A left prosthetic foot needs a foot-shaped cover that fills a boot 300 mm long and 100 mm wide inside, grips the ground and keeps mud off the springs. Measure from the shin axis and from the underside of the foot's steel sole leaf. The leaf is 4 mm thick and runs from 51 behind to 170 ahead; it is 20 mm wide at the heel end, 48 at most (152 ahead) and 26 at the toe end. Its heel end rises 7.7 mm and its toe end 2.3. Two bolts, 122 ahead and 7.7 to each side, reach 25 mm up. Springs up to 50 mm wide leave through the top, their back face 37 behind the axis at 72 mm height. The cover must stay on under a 125 kg wearer and come off by hand for cleaning. 500 a year.

The cover has to stretch over the leaf, grip and wear, so it is rubber, pressed between two mould halves round a loose last. The halves part along the foot's widest line, and the finished shell is stripped off the last.

It is 272 mm long and 89 wide, which leaves room in the boot. The walls are about 2 mm thick, so they hardly stiffen the springs. Under the leaf there are about 4 mm, because that is what wears.

The back of the heel is steep. A hollow that lay only 4 mm below the outside there would leave a wall about 1 mm thick from about 40 mm up to the rim, and 0.6 at its thinnest, which can tear when the shell is pulled on or off. So the hollow lies further forward there, and leaves about 2 mm as elsewhere.

No screws hold it. Heel and toe of the leaf slide into pockets 10 mm deep that follow the leaf's outline, so the shell can't creep forward or twist, yet it peels off by hand. The roof clears the bolt tips. Ahead of the leaf the toes are solid, with four clefts between them. The top is open from about 65 to 72 mm up, where the springs come out.

CAD program (CadQuery, mm):

```python
"""Foot shell, left. x counts ahead from the shin axis, y to the outer side; the underside of the sole leaf is at z = -147."""

from math import cos, hypot, radians, sin
import cadquery as cq

SOLE_TOP = -143
SOLE_T = 4
SOLE_FLAT, HEEL_BEND, TOE_BEND, HEEL_L, TOE_L = (70, 135), (300, 4), (200, 5), 100, 18
SOLE_HALF = [(-51, 10, 6), (-36, 18, 20), (30, 21, 80), (80, 14, 60), (112, 22, 60), (152, 24, 20), (170, 13, 8)]
FOOT_WALL, FOOT_ROOM_END = 2, 173
HEEL_POCKET, TOE_POCKET, POCKET_ROOF = -41, 160, 2.2  # heel and toe of the sole leaf lie 10 deep in pockets of their own shape
FOOT_ROWS = [
    (-68, -3, 3, -128, -116, -122, 0.55, 0.55),
    (-66, -11, 11, -135, -100, -123, 0.58, 0.6),
    (-62, -18, 18, -140, -82, -125, 0.63, 0.72),
    (-56, -24, 24, -142.5, -63, -126, 0.7, 0.8),
    (-45, -30, 30, -143.5, -46, -127, 0.77, 0.86),
    (-25, -34, 34, -145, -40, -128, 0.78, 0.88),
    (12, -34, 35, -147.5, -49, -131, 0.74, 0.88),
    (38, -35, 37, -149.5, -76, -134, 0.62, 0.88),
    (62, -38, 40, -151, -95, -136, 0.6, 0.88),
    (92, -42, 43, -151, -108, -138, 0.62, 0.88),
    (125, -45, 44, -151, -118, -139, 0.66, 0.88),
    (155, -43, 40, -150.5, -125, -139, 0.68, 0.88),
    (180, -40, 32, -150, -128, -140, 0.7, 0.8),
    (195, -36, 15, -149, -130, -140, 0.7, 0.72),
    (202, -29, -4, -146, -134, -140, 0.62, 0.62),
    (204, -21, -14, -142, -138, -140, 0.55, 0.55),
]
FOOT_RIM = [(-70, -74), (-10, -83, 150), (20, -81, 100), (60, -75)]
TOE_CLEFTS = [(178, -13), (179, 0), (178, 11), (176, 21)]


def outline(corners):
    """A sketch through (u, v) corners; a third number rounds that corner."""
    sketch = cq.Sketch().polygon([c[:2] for c in [*corners, corners[0]]])
    for u, v, radius in (c for c in corners if len(c) > 2):
        sketch = sketch.vertices(cq.selectors.NearestToPointSelector((u, v, 0))).fillet(radius).reset()
    return sketch


def faired(rows, count):
    """Rows at even steps, on curves that pass through the given ones without overshooting them."""
    steps = [hypot(b[0] - a[0], max(abs(v - u) for u, v in zip(a[1:], b[1:]))) for a, b in zip(rows, rows[1:])]
    rates = [[(v - u) / h for u, v in zip(a, b)] for a, b, h in zip(rows, rows[1:], steps)]
    slopes = [rates[0], *([2 * p * q / (p + q) if p * q > 0 else 0 for p, q in zip(a, b)] for a, b in zip(rates, rates[1:])), rates[-1]]
    out = []
    for i in range(count):
        s, k = i * sum(steps) / (count - 1), 0
        while k < len(steps) - 1 and s > steps[k]:
            s, k = s - steps[k], k + 1
        t, h = s / steps[k], steps[k]
        out.append([(1 + 2 * t) * (1 - t) ** 2 * a + t * (1 - t) ** 2 * h * p + t * t * (3 - 2 * t) * b + t * t * (t - 1) * h * q for a, b, p, q in zip(rows[k], rows[k + 1], slopes[k], slopes[k + 1])])
    return out


def oval(x, u0, u1, v0, v1, widest, above, below):
    """A closed section of two smooth halves; fullness 0.55 is an ellipse, 0.9 nearly square."""
    u, v = (u0 + u1) / 2, widest
    edges = []
    for side, tip, full, order in ((u1, v1, above, 1), (u0, v1, above, -1), (u0, v0, below, 1), (u1, v0, below, -1)):
        poles = [(side, v), (side, v + full * (tip - v)), (u + full * (side - u), tip), (u, tip)][::order]
        edges.append(cq.Edge.makeBezier([cq.Vector(x, *p) for p in poles]))
    return cq.Wire.assembleEdges(edges)


def strip_line(start, heading, runs, depth):
    """The line that lies so deep under a formed strip's outer face, as the points of its runs. That face runs from start; a run is a length, or an outer radius and an angle to the left."""

    def left(angle):
        return cq.Vector(-sin(radians(angle)), cos(radians(angle)))

    at, lines = cq.Vector(*start), []
    for run in runs:
        if isinstance(run, tuple):
            radius, turn = run
            centre = at + left(heading) * radius
            lines.append([centre - left(heading + turn * k / 2) * (radius - depth) for k in range(3)])
            heading += turn
            at = centre - left(heading) * radius
        else:
            end = at + left(heading - 90) * run
            lines.append([p + left(heading) * depth for p in (at, end)])
            at = end
    return lines


def strip(start, heading, runs, thickness, half_width):
    """A formed strip, drawn from the side."""
    outer, inner = (strip_line(start, heading, runs, depth) for depth in (0, thickness))
    first = outer[0][0]
    side = cq.Workplane("XZ", origin=(0, half_width, 0)).moveTo(first.x, first.y)
    for points in [*outer, inner[-1][-1:], *(line[::-1] for line in inner[::-1])]:
        if len(points) == 3:
            side = side.threePointArc(points[1], points[2])
        else:
            side = side.lineTo(points[-1].x, points[-1].y)
    return side.close().extrude(2 * half_width)


def sole_side(half_width, thickness, under, beyond):
    """The side shape of the sole leaf, flat under the bolts and rising to heel and toe, carried across the foot."""
    r, a = HEEL_BEND[0], radians(HEEL_BEND[1])
    start = (
        SOLE_FLAT[0] - r * sin(a) - cos(a) * (HEEL_L + beyond) - sin(a) * under,
        SOLE_TOP - SOLE_T + r * (1 - cos(a)) + sin(a) * (HEEL_L + beyond) - cos(a) * under,
    )
    runs = [HEEL_L + beyond, (r + under, HEEL_BEND[1]), SOLE_FLAT[1] - SOLE_FLAT[0], (TOE_BEND[0] + under, TOE_BEND[1]), TOE_L + beyond]
    return strip(start, -HEEL_BEND[1], runs, thickness, half_width)


def sole_outline():
    return outline([*SOLE_HALF, *((x, -y, r) for x, y, r in SOLE_HALF[::-1])])


def foot_body(wall=0):
    rows = faired(FOOT_ROWS, 40)
    if wall:
        # The steeper the foot, the more a section is inset, so that the back of the heel keeps its wall; of the slopes behind and ahead, the steeper counts
        lean = lambda k, i: wall * max(hypot(1, (b[i] - a[i]) / (b[0] - a[0])) for a, b in zip(rows[k - 1:k + 1], rows[k:k + 2]))
        rows = [[r[0], r[1] + lean(k, 1), r[2] - lean(k, 2), r[3] + lean(k, 3), r[4] - lean(k, 4), *r[5:]] for k, r in enumerate(rows) if FOOT_ROWS[0][0] + wall < r[0] < FOOT_ROOM_END + 6]
    return cq.Workplane(obj=cq.Solid.makeLoft([oval(*row) for row in rows]))


def foot_room():
    between = cq.Workplane("XY").box(TOE_POCKET - HEEL_POCKET, 100, 60, centered=(False, True, False)).translate((HEEL_POCKET, 0, -160))
    toe_end = cq.Workplane("XY").box(220 - FOOT_ROOM_END, 100, 40, centered=(False, True, False)).translate((FOOT_ROOM_END, 0, -140))
    leaf = sole_side(40, SOLE_T + 2.1, 2, 4).intersect(cq.Workplane("XY").placeSketch(sole_outline()).extrude(-160))
    pockets = sole_side(50, SOLE_T + POCKET_ROOF + 1, 1, 30).cut(between).union(toe_end).cut(leaf)
    return foot_body(FOOT_WALL).cut(sole_side(50, 10, 10, 30)).cut(pockets)


def foot_outside():
    rim = outline([*FOOT_RIM, (FOOT_RIM[-1][0], -20), (FOOT_RIM[0][0], -20)])
    foot = foot_body().cut(cq.Workplane("XZ", origin=(0, 50, 0)).placeSketch(rim).extrude(100))
    for x, y in TOE_CLEFTS:
        cleft = outline([(x, y - 0.8, 0.7), (215, y - 1.6), (215, y + 1.6), (x, y + 0.8, 0.7)])
        foot = foot.cut(cq.Workplane("XY", origin=(0, 0, -160)).placeSketch(cleft).extrude(40))
    return foot


shell = foot_outside().cut(foot_room())

result = shell
```
